This is a welding robot's elbow: it swings on the upper arm and carries the forearm's roll drive and the wire feeder. Datum: elbow axis (y); x forward, z up, mm.

- Elbow reducer, from −y: flange 145, seated at y −81, pilot 120, twelve M6 on 133. Motor: y −20, pilot 70, four M6 on 90.
- Roll axis along x, z 130. Reducer: x 105, pilot 74, twelve M3 on 84. Bearing: 100 × 13, front x 142. Retainer there: M5 at (±34, ±48), (±48, ±34).
- Roll motor plate: x 60, axis y 61, z 136; M4 at z 98 (±13) and 177 (±21).
- Rear cover: x 5; M4 at y −48/104, z 96/176.
- Feeder: z 196, M6 on 50 × 60 about x 62; 240 N.
- Stop bush: 26 × 36, x 96, z 48, y −112; 5.7 kN.
- Hose fitting: 32, x 36, y −46, z 134; M5 at x 30, z 109.5 and x 15.7, z 149.
- Cable post, hung from the ceiling: M4, x 28, y 0.
- Grease nipple: M6 into the gear chamber, y −48, at 156° from x toward z.
- Upper arm: y −115; a 6 mm gauge pin through it sets the elbow's zero at x 31, z −79.
- Peak 610 N m; 1,200 yearly.

Two drives cross here at right angles, so the part is a barrel round the elbow axis with a block above it for the roll drive. One casting keeps the two axes square to each other, which a bolted pair would have to be set to do.

The upper arm and shoulder carry its weight, hence aluminium: A356, sand cast and heat treated to T6. Two cores form the roll drive's room and the gear chamber.

The 74 mm reducer pilot and the 100 mm bearing seat are both bored from the front, so they share one setting and run true. The seat is 13.5 mm deep, leaving 0.5 mm for a shim.

The stop's lug stands outside the barrel and is tied to it by a stay, since 5.7 kN strikes it sideways. A gusset joins barrel and block on the far side. The ceiling is 10.5 mm thick, enough thread for the feeder's M6 screws. The barrel's face at y −112 clears the arm by 3 mm.

CAD program (CadQuery, mm):

```python
"""Elbow housing."""

import math
import cadquery as cq

ROLL_Z = 130
DRAFT = 1.5
STOCK = 2.5  # on cast faces that are machined
LEAD_IN = 0.5
SEAL_LEAD_IN, SEAL_SLOPE = 1, 30  # the cone over which an O-ring or a seal enters its bore
SHIM_T = 0.5
FACE_GROOVE = 1.15
PITCH = {3: 0.5, 4: 0.7, 5: 0.8, 6: 1, 8: 1.25, 10: 1.5, 12: 1.75, 14: 2, 16: 2}
TAP_DRILL = {3: 2.5, 4: 3.3, 5: 4.2, 6: 5, 8: 6.8, 10: 8.5, 12: 10.2, 16: 14}
WAYS = {"+X": (1, 0, 0), "-X": (-1, 0, 0), "+Y": (0, 1, 0), "-Y": (0, -1, 0), "+Z": (0, 0, 1), "-Z": (0, 0, -1)}


class Servo:
    """An AC servo motor with brake and encoder."""

    def __init__(self, pilot, pcd, screw):
        self.pilot, self.pcd, self.screw = pilot, pcd, screw


class Cycloid:
    """A two-stage cycloidal reducer; lengths count from the carrier's face."""

    def __init__(self, length, pilot, flange, flange_to, pcd, screws, screw):
        self.length, self.pilot = length, pilot
        self.flange, self.flange_to = flange, flange_to
        self.pcd, self.screws, self.screw = pcd, screws, screw


class Stop:
    """An end stop: a soft steel pin in a polyurethane sleeve. It bears the drive's peak torque; in a crash at speed it bends before a casting gives, and is drawn out and renewed."""

    def __init__(self, depth, bush=26):
        self.depth = depth
        self.bush = bush  # DIN 179: it spreads the pin's load in the casting


SMALL_STOP = Stop(36)
MEDIUM_SERVO = Servo(70, 90, 6)
MOTOR_THREAD = {6: 14, 8: 15}  # how deep a casting is tapped for a motor's screws
ELBOW_RV = Cycloid(65, 120, 145, 37, 133, 12, 6)
UNIT_OD = 90
UNIT_PCD = 84
UNIT_BODY = 74
UNIT_DEPTH = 25.5
UNIT_RECESS = UNIT_OD + 1
ROLL_BEARING = (70, 100, 13)
ARM_GAUGE = 6
BELT_PITCH = 3
ROLL_TEETH = (40, 48, 85)


def belt_centres(small, large, belt):
    mean = (belt - (small + large) / 2) * BELT_PITCH / 4
    return mean + math.sqrt(mean ** 2 - ((large - small) * BELT_PITCH / math.pi) ** 2 / 8)


TOWER_NEAR = -112
ARM_SEAT = -118
ELBOW_ZERO = (31, -79)
BEND_TURN = 20
BEND_SPIGOT = 32
BEND_FOOT_HOLES = [(-14, -21), (-14, 21)]
ELBOW_R, BLOCK_BACK, BLOCK_FRONT, BLOCK_NEAR, BLOCK_LOW, BLOCK_TOP = 82, 5, 142, -60, 68, 196
BLOCK_FAR = 110
ELBOW_FACE = -20
ELBOW_PARTING = -30
LEDGE_X = 60
UNIT_X = 105
ROLL_MOTOR_RISE = 6
ROLL_MOTOR_Y = math.sqrt(belt_centres(*ROLL_TEETH) ** 2 - ROLL_MOTOR_RISE ** 2)
INLET, ELBOW_STOP, STOP_LUG, NIPPLE_ANGLE, SIDE_PLUG = (36, -46, 134), (96, 48), 46, 156, (94, BLOCK_NEAR + 4, 177)
RETAINER_SCREWS = [(i * y, j * z) for y, z in ((34, 48), (48, 34)) for i in (-1, 1) for j in (-1, 1)]
CEILING = 185.5
ROLL_TIE_X = 28
PLATE_T = 5
PLATE_HOLES = [(-38, -13), (-38, 13), (41, -21), (41, 21)]


class Cut:
    """Machined features of one kind, entered at the spots from the side named by way."""

    def __init__(self, name, kind, way, spots, size, depth=0, over=0, fit=False, sealed=False, through=False):
        self.name = name
        self.kind = kind  # face, pocket, bore, drill, tap or ream
        self.way = way
        self.spots = spots
        self.size = size  # a diameter or thread, or length, width and corner radius
        self.depth = depth
        self.over = over  # metal above the spot that goes too
        self.fit = fit  # a seat, with a lead-in
        self.sealed = sealed  # a seat that an O-ring or a seal enters
        self.through = through

    @property
    def mouth(self):
        """The lead-in's width, and its angle to the axis."""
        return (SEAL_LEAD_IN, SEAL_SLOPE) if self.sealed else (LEAD_IN, 45)


def toward(way):
    return cq.Vector(WAYS[way] if isinstance(way, str) else way).normalized()


def facing(way, spot=(0, 0, 0)):
    """The plane at a spot whose normal points along way."""
    z = toward(way)
    x = cq.Vector(0, 1, 0) if abs(z.x) > 0.99 else cq.Vector(1, 0, 0)
    return cq.Plane(origin=spot, xDir=x - z * x.dot(z), normal=z)


def at(spot, way="+Z", turn=0):
    return cq.Location(facing(way, spot)) * cq.Location((0, 0, 0), (0, 0, 1), turn)


def spread(way, centre, offsets):
    return [facing(way, centre).toWorldCoords(p) for p in offsets]


def ring(way, centre, pcd, count, start=0):
    return spread(way, centre, [polar(pcd / 2, start + 360 * k / count) for k in range(count)])


def grid(way, centre, length, width):
    return spread(way, centre, [(i * length / 2, j * width / 2) for i, j in ((-1, -1), (1, -1), (1, 1), (-1, 1))])


def polar(radius, angle):
    return radius * math.cos(math.radians(angle)), radius * math.sin(math.radians(angle))


def outline(*corners):
    """A sketch from corners (x, y) or (x, y, radius)."""
    points = [c[:2] for c in corners]
    sketch = cq.Sketch().polygon([*points, points[0]])
    for corner in corners:
        if len(corner) > 2 and corner[2]:
            sketch = sketch.vertices(cq.selectors.NearestToPointSelector((*corner[:2], 0))).fillet(corner[2]).reset()
    return sketch


def oblong(x0, x1, y0, y1, radius=0):
    return outline((x0, y0, radius), (x1, y0, radius), (x1, y1, radius), (x0, y1, radius))


def disc(diameter, centre):
    return cq.Sketch().push([centre]).circle(diameter / 2)


def turned(*profile):
    """A solid of revolution about z from corners (radius, z)."""
    return cq.Workplane("XZ").placeSketch(outline(*profile)).revolve(360, (0, 0, 0), (0, 1, 0)).val()


def drafted(sketch, ahead, behind):
    """A cast body drawn both ways from the parting plane, on which the sketch reads as (x, z)."""
    parting = cq.Workplane("XZ", origin=(0, ELBOW_PARTING, 0)).placeSketch(sketch)
    far = parting.extrude(behind, taper=DRAFT).mirror("XZ", (0, ELBOW_PARTING, 0))
    return parting.extrude(ahead, taper=DRAFT).union(far)


def cutter(cut):
    """The room that one feature takes, along z from its spot."""
    if isinstance(cut.size, tuple):
        length, width, radius = cut.size
        sketch = oblong(-length / 2, length / 2, -width / 2, width / 2, radius)
        return cq.Workplane(origin=(0, 0, -cut.depth)).placeSketch(sketch).extrude(cut.depth + cut.over).val()
    r, low, top = cut.size / 2, -cut.depth, cut.over + 0.01
    if cut.kind == "tap" and not cut.through:
        core, end = TAP_DRILL[cut.size] / 2, low - 2.5 * PITCH[cut.size]
        return turned((0, top), (r, top), (r, low), (core, low), (core, end), (0, end - 0.6 * core))
    if cut.fit:
        width, slope = cut.mouth
        return turned((0, 0), (r + width, 0), (r, -width / math.tan(math.radians(slope))), (r, low), (0, low))
    return turned((0, top), (r, top), (r, low), (0, low))


def machine(part, cuts):
    """Cuts the features out of the part."""
    for cut in cuts:
        tool = cutter(cut)
        part = part.cut(cq.Workplane().newObject([tool.moved(at(spot, cut.way)) for spot in cut.spots]))
    return part


def reducer_seat(rv, x, z):
    """The features that take a cycloidal reducer's case from the upper arm's side"""
    flange_y = ARM_SEAT + rv.flange_to
    return [Cut("barrel face", "face", "-Y", [(x, TOWER_NEAR, z)], rv.flange + 70, over=STOCK + 1),
            Cut("reducer recess", "bore", "-Y", [(x, TOWER_NEAR, z)], rv.flange + 3, flange_y - TOWER_NEAR),
            Cut("reducer pilot", "bore", "-Y", [(x, flange_y, z)], rv.pilot, rv.length - rv.flange_to - 6, fit=True, sealed=True),
            Cut("reducer threads", "tap", "-Y", ring("-Y", (x, flange_y, z), rv.pcd, rv.screws, 180 / rv.screws), rv.screw, 2 * rv.screw + 2)]


def stop_seat(stop, way, spots, pad, over=STOCK + 1.5):
    return [Cut("stop face", "face", way, spots, pad, over=over), Cut("stop bore", "bore", way, spots, stop.bush, stop.depth, fit=True)]


def motor_seat(servo, way, spot, depth):
    """The features that take a motor on a grease chamber; its threads stay blind"""
    return [Cut("motor O ring seat", "bore", way, [spot], servo.pilot + 4, FACE_GROOVE),
            Cut("motor pilot", "bore", way, [cq.Vector(spot) - toward(way) * FACE_GROOVE], servo.pilot, depth - FACE_GROOVE, fit=True),
            Cut("motor threads", "tap", way, ring(way, spot, servo.pcd, 4, 45), servo.screw, MOTOR_THREAD[servo.screw])]


ROLL_PLATE = cq.Plane(origin=(LEDGE_X - PLATE_T, ROLL_MOTOR_Y, ROLL_Z + ROLL_MOTOR_RISE), xDir=(0, 0, 1), normal=(1, 0, 0))
LID_SCREWS = [(BLOCK_BACK, y, z) for y in (-48, 104) for z in (96, 176)]
NIPPLE_WAY = (polar(1, NIPPLE_ANGLE)[0], 0, polar(1, NIPPLE_ANGLE)[1])
SADDLE_SCREWS = grid("+Z", (62, 0, BLOCK_TOP), 50, 60)
ELBOW_CUTS = [
    *reducer_seat(ELBOW_RV, 0, 0),
    Cut("gland relief", "face", "-Y", [(INLET[0] - 8, INLET[1], INLET[2])], (108, 64, 31), over=16),  # open to the back
    Cut("hose way", "bore", "-Y", [INLET], BEND_SPIGOT + 0.2, 11),
    Cut("hose bend threads", "tap", "-Y", [(at(INLET, "-Y", BEND_TURN) * cq.Location((x, y, 0))).toTuple()[0] for x, y in BEND_FOOT_HOLES], 5, 10, through=True),
    Cut("plug recess", "face", "-Y", [SIDE_PLUG], (26, 15, 7), over=4),
    Cut("accessory thread", "tap", "-Y", [SIDE_PLUG], 6, 8),
    *stop_seat(SMALL_STOP, "-Y", [(ELBOW_STOP[0], TOWER_NEAR, ELBOW_STOP[1])], STOP_LUG),
    Cut("tooling holes", "drill", "+Y", ring("+Y", (0, ELBOW_FACE - 1, 0), ELBOW_RV.pcd, 4, 45), TAP_DRILL[6], 48),
    Cut("elbow motor face", "face", "+Y", [(0, ELBOW_FACE, 0)], 114, over=STOCK + 1),
    *motor_seat(MEDIUM_SERVO, "+Y", (0, ELBOW_FACE, 0), 24),
    Cut("front face", "face", "+X", [(BLOCK_FRONT, 0, ROLL_Z)], 170, over=6),
    Cut("unit recess", "bore", "+X", [(BLOCK_FRONT, 0, ROLL_Z)], UNIT_RECESS, BLOCK_FRONT - UNIT_X),
    Cut("roll bearing seat", "bore", "+X", [(BLOCK_FRONT, 0, ROLL_Z)], ROLL_BEARING[1], ROLL_BEARING[2] + SHIM_T, fit=True),
    Cut("retainer threads", "tap", "+X", spread("+X", (BLOCK_FRONT, 0, ROLL_Z), RETAINER_SCREWS), 5, 15),
    Cut("unit pilot", "bore", "+X", [(UNIT_X, 0, ROLL_Z)], UNIT_BODY, UNIT_DEPTH + 2, fit=True),
    Cut("cover face", "face", "-X", [(BLOCK_BACK, 25, 146)], (200, 120, 10), over=6),
    Cut("plate ledge", "face", "-X", [(LEDGE_X, ROLL_MOTOR_Y, 138)], (69, 93, 10), over=STOCK + 0.5),
    Cut("cover threads", "tap", "-X", LID_SCREWS, 4, 8),
    Cut("top face", "face", "+Z", [(70, 20, BLOCK_TOP)], (160, 190, 0), over=6),
    Cut("saddle threads", "tap", "+Z", SADDLE_SCREWS, 6, 13),
    Cut("post thread", "tap", "+Z", [(ROLL_TIE_X, 0, BLOCK_TOP)], 4, BLOCK_TOP - CEILING, through=True),
]
ELBOW_JIG = [
    Cut("unit threads", "tap", "+X", ring("+X", (UNIT_X, 0, ROLL_Z), UNIT_PCD, 12), 3, 9),
    Cut("plate threads", "tap", "-X", [ROLL_PLATE.toWorldCoords((x, y, PLATE_T)) for x, y in PLATE_HOLES], 4, 9),
    Cut("grease inlet", "tap", NIPPLE_WAY, [cq.Vector(NIPPLE_WAY) * (ELBOW_R - 0.5) + cq.Vector(0, -48, 0)], 6, 30, over=1, through=True),
    Cut("zero hole", "ream", "-Y", [(ELBOW_ZERO[0], TOWER_NEAR, ELBOW_ZERO[1])], ARM_GAUGE, 10),
]


def elbow_body():
    def section(x, near, far, low, high, radius):
        fall = math.tan(math.radians(1.2))
        a, b = fall * (ELBOW_PARTING - near), fall * (far - ELBOW_PARTING)
        sketch = outline((near, low + a, radius), (ELBOW_PARTING, low), (far, low + b, radius), (far, high - b, radius), (ELBOW_PARTING, high), (near, high - a, radius))
        return sketch.moved(cq.Location((0, 0, x)))

    top = BLOCK_TOP + 4
    block = cq.Workplane("YZ").placeSketch(
        section(0, BLOCK_NEAR, BLOCK_FAR, BLOCK_LOW + 8, top, 12),
        section(96, BLOCK_NEAR, BLOCK_FAR, BLOCK_LOW, top, 12),
        section(128, BLOCK_NEAR, 64, BLOCK_LOW, top - 2, 16),
        section(BLOCK_FRONT + 5, -56, 57, ROLL_Z - 58, ROLL_Z + 60, 21),
    ).loft(ruled=True)
    ends = [(BLOCK_BACK - 3.5, -70), (BLOCK_FRONT + 3, -70), (BLOCK_FRONT + 4, ELBOW_PARTING), (BLOCK_FRONT + 1, 120), (BLOCK_BACK - 1.5, 120), (BLOCK_BACK - 4.5, ELBOW_PARTING)]
    part = block.intersect(cq.Workplane("XY").polyline(ends).close().extrude(220))

    web = outline((0, 0), (50, -62), (102, -24, 24), (110, 34, 110), (144, 72, 6), (120, 100), (12, 100))
    part = part.union(drafted(web, ELBOW_PARTING - BLOCK_NEAR - 4, 8))
    gusset = (  # on the far side
        cq.Workplane("XZ", origin=(0, ELBOW_PARTING, 0))
        .placeSketch(outline((64, 20, 8), (90, 20, 8), (104, 48, 30), (130, 70, 8), (116, 96, 8), (50, 96, 8), (50, 50, 8)))
        .extrude(70, taper=DRAFT)
        .faces("<Y").edges().fillet(5)
        .mirror("XZ", (0, ELBOW_PARTING, 0))
    )
    part = part.union(gusset)
    stay = oblong(ELBOW_R - 12, math.hypot(*ELBOW_STOP), -18, 18).moved(
        cq.Location((0, 0, 0), (0, 0, 1), math.degrees(math.atan2(*ELBOW_STOP[::-1]))))
    for sketch in (disc(STOP_LUG + 4, ELBOW_STOP), stay, disc(22, ELBOW_ZERO)):  # the stop's lug, and a rib for the zero hole
        part = part.union(drafted(sketch, ELBOW_PARTING - TOWER_NEAR + STOCK, 5))
    barrel = turned((0, TOWER_NEAR - STOCK), (ELBOW_R - 2, TOWER_NEAR - STOCK), (ELBOW_R, ELBOW_PARTING), (ELBOW_R - 0.3, ELBOW_FACE - 1, 5),
                    (56, ELBOW_FACE - 1), (55, ELBOW_FACE + STOCK), (0, ELBOW_FACE + STOCK))
    return part.union(cq.Workplane(obj=barrel.moved(at((0, 0, 0), "+Y"))))


def elbow_rooms():
    """The room of the roll drive, and the elbow gear chamber"""
    flange_y = ARM_SEAT + ELBOW_RV.flange_to
    room = cq.Workplane("YZ", origin=(-24, 0, 0)).placeSketch(oblong(-36, ROLL_MOTOR_Y + 35.5, 90.5, CEILING, 10)).extrude(LEDGE_X - STOCK + 24)
    belt_chamber = cq.Workplane("YZ", origin=(50, 0, 0)).placeSketch(oblong(-30, ROLL_MOTOR_Y + 30, 104, 166, 24)).extrude(38)
    bore = turned((0, 50), (34, 50), (34, UNIT_X + STOCK), (UNIT_RECESS / 2 - 3, UNIT_X + STOCK), (UNIT_RECESS / 2 - 3, BLOCK_FRONT + 30), (0, BLOCK_FRONT + 32))
    room = room.union(belt_chamber).union(cq.Workplane(obj=bore.moved(at((0, 0, ROLL_Z), "+X"))))
    gears = turned((0, -140), (ELBOW_RV.flange / 2 - 2, -140), (ELBOW_RV.flange / 2 - 1, TOWER_NEAR - STOCK),
                   (ELBOW_RV.flange / 2 - 6, flange_y - STOCK),  # as cast, the barrel's rim thickens toward its feeder
                   (ELBOW_RV.pilot / 2 - 3, flange_y - STOCK), (ELBOW_RV.pilot / 2 - 3, -42, 3),
                   (MEDIUM_SERVO.pilot / 2 - 3, -42), (MEDIUM_SERVO.pilot / 2 - 3, ELBOW_FACE + STOCK), (MEDIUM_SERVO.pilot / 2 - 4, 10), (0, 10))
    return room, cq.Workplane(obj=gears.moved(at((0, 0, 0), "+Y")))


def make_elbow_housing():
    room, gears = elbow_rooms()
    return machine(elbow_body().cut(room).cut(gears), ELBOW_CUTS + ELBOW_JIG)


result = make_elbow_housing()
```
